The ram block joins the piston rod of a bench press to the press bar below it. We build 500 presses a year.

Take the rod axis as datum, x forward. The rod ends in an M16 × 1.5 thread, 32 mm long with a 1 mm chamfer, and pushes down with up to 2,493 N. The fitter sets the press height by turning the rod in the block, over 5.5 in all, then locks it with a jam nut, 24 across flats and 8 high, on the block's top. The bar is 24 wide, lies flat against the underside, and has M6 threads at x ±25.5, 12 deep. At least 15 of full thread must stay engaged.

Around it, fixed guides begin at x -40, and a guard leaves 21.5 to each side and 63 in front. The block moves 30 up and down, indoors, lightly oiled.

Height settles this block. The rod moves 5.5 in its thread, has a 1 mm chamfer and must keep 15 engaged, so I need 21.5 or more; 22 gives 15.5 at one end of the setting and 21 at the other, where the rod's tip reaches the bar.

In plan it is 75 × 24. The width matches the bar, which backs the block over its whole length. At x -37.5 it passes the guides with 2.5 to spare. Two M6 cap screws go down at x ±25.5 with their heads sunk 6.5. The head recesses begin 19 from the axis, clear of the jam nut, whose corners reach 14.

C45 gives the adjusting thread a harder wearing steel than mild plate. The block is milled and chromed. Its top and the rod thread are cut in one holding, so that the jam nut bears all round and doesn't bend the rod.

The model, in FreeCAD:

```python
"""Ram block."""

import FreeCAD as App
import Part
from FreeCAD import Vector

CLEAR = {3: 3.4, 4: 4.5, 5: 5.5, 6: 6.6, 8: 9}  # ISO 273 medium
COUNTERBORE = {4: (7.5, 4.4), 5: (9.5, 5.5), 6: (10.5, 6.5), 8: (14, 9)}  # diameter, depth
EDGE = 0.5  # edge break
RAM_W = 24
RAM_H = 22
RAM_NOSE = 37.5
RAM_SHOULDER = -37.5
RAM_CHAMFER = 1
BAR_SCREW_X = 25.5
ROD_THREAD = (16, 1.5)
DOWN = Vector(0, 0, -1)


def drill(shape, places, d, depth):
    """Flat-bottomed or through holes, down from each place."""
    return shape.cut([Part.makeCylinder(d / 2, depth, Vector(*p), DOWN) for p in places])


def counterbore(shape, places, d, depth):
    shape = drill(shape, places, CLEAR[d], depth)
    return drill(shape, places, *COUNTERBORE[d])


ram = Part.makeBox(RAM_NOSE - RAM_SHOULDER, RAM_W, RAM_H, Vector(RAM_SHOULDER, -RAM_W / 2, 0))
ram = ram.makeChamfer(RAM_CHAMFER, [e for e in ram.Edges if e.BoundBox.ZLength > RAM_H / 2])
ram = ram.makeChamfer(EDGE, [e for e in ram.Edges if e.BoundBox.ZLength < RAM_H / 2])
ram = drill(ram, [(0, 0, RAM_H)], ROD_THREAD[0], RAM_H)  # rod end M16 x 1.5
ram = counterbore(ram, [(i * BAR_SCREW_X, 0, RAM_H) for i in (-1, 1)], 6, RAM_H)
rims = [
    e
    for e in ram.Edges
    if isinstance(e.Curve, Part.Circle)
    and e.Curve.Center.z > RAM_H - EDGE
    and abs(e.Curve.Center.x) > 1
]
ram = ram.makeChamfer(RAM_CHAMFER, rims)

result = ram
Part.show(result)
```
